A small drone needs a 3-inch propeller that turns clockwise seen from above and lifts about 2.1 N at 33,000 rpm for no more than 13 mN m, fast enough for level flight at 15 m/s. It sits on a flat motor bell, centred by a shaft of 1.495 mm that stands 5 mm above the seat, and is driven through two M2 threads 5 mm apart and 2.8 mm deep. The frame comes within 39.4 mm of the axis; crashes into grass are routine, and 20,000 are needed a year.

Pitch follows from speed: 40.6 mm × 550 turns a second is 22 m/s, so a third can be lost to slip before it falls to the 15 asked. Three blades reach 38 mm from the axis and clear the frame by under 2 mm. Lift and torque are estimates to be measured.

PA6 bends in a crash where a brittle plastic would chip, and it fills thin sections. The blades taper from 1.5 mm thick at the root to 0.7 mm at the tip, with a trailing edge of 0.3 mm. Seen from above, the blade is widest 15 mm out, at 8.9 mm. At full speed a blade of about 0.2 g pulls about 45 N on about 6 mm² at the hub, or 7.5 MPa.

The hub is 10 mm across and 5.5 mm high. Its 1.48 mm bore grips the shaft and centres the propeller, so the two 2.2 mm screw holes can be loose. Each screw carries about 2.6 N.

The part in CadQuery (millimetres):

```python
"""Propeller CW."""

import math
import cadquery as cq

M2_CLEAR = 2.2
BEARING_BORE = 1.5
SHAFT_D = BEARING_BORE - 0.005  # slides through the inner rings
PROP_PITCH, BLADES, STEEPEST = 40.6, 3, 0.62
HUB_D, HUB_H, PROP_SCREW_PITCH = 10, 5.5, 5
HUB_BORE = SHAFT_D - 0.015  # grips the shaft, which centres it
BLADE_Z, BLADE_CAMBER = 3, 0.04
BLADE = [(3.8, 2.4, -2, 1.5), (7.5, 3.2, -3.1, 1.25), (11.3, 3.7, -4.3, 1.05), (15, 4, -4.9, 0.95), (18.8, 4, -4.6, 0.9), (22.5, 3.8, -4.1, 0.85),
         (26.3, 3.5, -3.5, 0.8), (30, 3.1, -3.1, 0.8), (33.5, 2.4, -2.9, 0.75), (36.3, 1.3, -2.7, 0.75), (37.9, -0.5, -2.4, 0.7)]
NOSE_SHARE, TRAILING_T = 0.8, 0.3  # the nose's thickness as a share of the greatest; the trailing edge's thickness
FOIL = [(0.3, 1), (0.6, 0.9), (0.8, 0.65)]  # along the chord: share of the thickness that is added to the trailing edge's


def edge_radii(row):
    """Of a section's nose and tail."""
    return NOSE_SHARE * row[3] / 2, TRAILING_T / 2


def camber_line(row, hand):
    """The middle line of a blade's section, from the centre of its nose to that of its tail."""
    (radius, lead, trail, _), (nose, tail) = row, edge_radii(row)
    lead, trail = lead - nose, trail + tail
    slope, rise = min(PROP_PITCH / (2 * math.pi * radius), STEEPEST), BLADE_CAMBER * (lead - trail)
    return cq.Edge.makeThreePointArc(*[cq.Vector(radius, hand * y, BLADE_Z + slope * y + z)
                                       for y, z in ((lead, 0), ((lead + trail) / 2, rise), (trail, 0))])


def blade_section(row, hand):
    """A cambered aerofoil: round in front, thickest at three tenths of the chord, and running out to a thin edge."""
    line, (nose, tail) = camber_line(row, hand), edge_radii(row)
    halves = [(0, nose), *[(u, tail + share * (row[3] / 2 - tail)) for u, share in FOIL], (1, tail)]
    upper, lower = [[line.positionAt(u) + line.tangentAt(u).cross(cq.Vector(side * hand * half, 0, 0)) for u, half in halves]
                    for side in (1, -1)]
    stations = [u for u, _ in halves]
    return cq.Wire.assembleEdges([
        cq.Edge.makeSpline(upper, parameters=stations),
        cq.Edge.makeThreePointArc(upper[-1], line.positionAt(1) + line.tangentAt(1) * tail, lower[-1]),
        cq.Edge.makeSpline(lower, parameters=stations),
        cq.Edge.makeThreePointArc(lower[0], line.positionAt(0) - line.tangentAt(0) * nose, upper[0]),
    ])


hand = -1

blade = cq.Workplane(obj=cq.Solid.makeLoft([blade_section(row, hand) for row in BLADE]))

prop = (
    cq.Workplane("XY")
    .circle(HUB_D / 2)
    .circle(HUB_BORE / 2)
    .polarArray(PROP_SCREW_PITCH / 2, 0, 360, 2)
    .circle(M2_CLEAR / 2)
    .extrude(HUB_H)
    .faces("<Z")
    .edges(cq.selectors.RadiusNthSelector(0))
    .chamfer(0.3)
)
for i in range(BLADES):
    prop = prop.union(blade.rotate((0, 0, 0), (0, 0, 1), i * 360 / BLADES))

result = prop
```
